A pull rod in each fork of a pallet truck ends in an M24 x 1.5 thread. This part joins it to a 22 mm cross pin that is held in two rocker plates, 88 mm apart inside. The pull reaches 41 kN, and the rod's length must be adjustable by a few millimetres so that the forks can be levelled, then stay locked. With the forks down the pin is 30 mm above the floor, and 12 mm must stay free beneath. Another 22 mm pin lies parallel to it, as near as 33 mm above the rod's centreline. The pin must not turn or creep in this part. Yearly number: 400.

I start from the space. Floor clearance allows 18 mm below the rod's centreline and the upper pin 22 above, so a bar 34 high fits, with about 5 mm left under that pin.

Across the fork I make the head 86 wide, nearly filling the 88 between the rockers. The pin is then loaded almost purely in shear, with no span to bend over. Beside the pin hole, and less a 5 mm cross hole, 12 x 81 mm of steel remains, so the pull makes 42 MPa.

The thread is 31 deep and the rod normally stands 25 into it, about one diameter. The other 6 mm lets the rod be shortened, and a lock nut bears on the end face. A 5 mm hole across the pin takes a spring pin that fixes it.

All faces are flat, so the head is sawn from 90 x 40 S355 flat bar, 70 long, and milled to 86 x 34, which is no stock size, then drilled, reamed and tapped. It is zinc plated, because paint would fill the thread.

The part in CadQuery (millimetres):

```python
"""Rod head."""

import math
import cadquery as cq

ROCKER_Y = 44
PIN_D = 22
LOCK_D = 5
ROD_D = 24
HEAD_L, HEAD_H, HEAD_NOSE = 70, 34, 16


def tan(angle):
    return math.tan(math.radians(angle))


def point_of(d):
    return d / 2 * tan(31)


def tapped(d, at, depth, pitch):
    """A blind tapped hole along x from its mouth: the thread at its major diameter, then two pitches of core hole."""
    core = math.ceil(round((d - pitch) * 10, 3)) / 10
    end = depth + 2 * pitch
    return (
        cq.Workplane("XY", origin=at)
        .polyline([
            (0, 0),
            (0, d / 2),
            (depth, d / 2),
            (depth, core / 2),
            (end, core / 2),
            (end + point_of(core), 0),
        ])
        .close()
        .revolve(360, (0, 0), (1, 0))
    )


def make_rod_head():
    """Its pin lies along z; the rod screws into it from -x."""
    half = ROCKER_Y - 1
    lock = cq.Workplane("XZ").circle(LOCK_D / 2).extrude(HEAD_H / 2, both=True)
    return (
        cq.Workplane("XY")
        .box(HEAD_L, HEAD_H, 2 * half)
        .translate((HEAD_NOSE - HEAD_L / 2, 0, 0))
        .cut(cq.Workplane("XY").circle(PIN_D / 2).extrude(half, both=True))
        .cut(tapped(ROD_D, (HEAD_NOSE - HEAD_L, 0, 0), 31, 1.5))
        .cut(lock)
    )


result = make_rod_head()
```
